- Twenty a year, for the wheels of a small maze robot.
- Keeps the inner rings of a wheel's two bearings apart while a fixed axle clamps them; it stands still inside the turning hub.
- Datum: the hub's inboard bearing face. The outboard one is 7.4 mm away.
- Each bearing has a 0.6 mm flange outside its face and reaches 1.9 mm into the hub.
- The outboard flange seats fully. The inboard one needs 0.1 mm of gap, so that clamping never loads the balls.
- Inner rings: 3 mm bore, 3.8 mm outside. Shields lie 0.2 mm back, out to 5.2 mm, where the outer ring begins.
- Axle: 2.98 mm across.

The length does the work: 7.4 − 2 × 1.9 + 0.1 = 3.7 mm. Any shorter than 3.6 mm, and the axle would pull both flanges against the hub and squeeze the balls sideways. The extra 0.1 mm takes up scatter in the hub and in the spacer itself.

The outside is 4.7 mm. That reaches past the inner ring's edge and stays 0.25 mm clear of the outer ring, while the set-back shields give it room. The bore is 3.1 mm, so it slides over the axle freely and the bearings alone set the position.

I turn it from brass, which cuts without long chips and leaves little burr. Both ends clamp bearing rings, so the parted end is faced in a second holding. A slanted end would tilt the rings.

CAD program (build123d, mm):

```python
"""Bearing spacer. z = 0 is its inboard end, 1.8 mm inside the hub from the inboard bearing face; z points outboard."""

from build123d import *

tyre_out = 48.5
recess_depth = 8.5
bracket_in = 24
bracket_t = 6.5
bracket_out = bracket_in + bracket_t
bearing_w = 2.5
flange_w = 0.6
bearing_float = 0.1  # gap under the inboard flange, which takes up the scatter of hub and spacer
sleeve_d = 4.7
sleeve_bore = 3.1
collar_l = 1.4
hub_in = bracket_out + collar_l + flange_w + bearing_float
hub_l = tyre_out - hub_in
seat_l = hub_l - recess_depth
spacer_l = seat_l - 2 * (bearing_w - flange_w) + bearing_float
LOW = (Align.CENTER, Align.CENTER, Align.MIN)

with BuildPart() as spacer:
    Cylinder(sleeve_d / 2, spacer_l, align=LOW)
    Hole(sleeve_bore / 2)

result = spacer.part
```
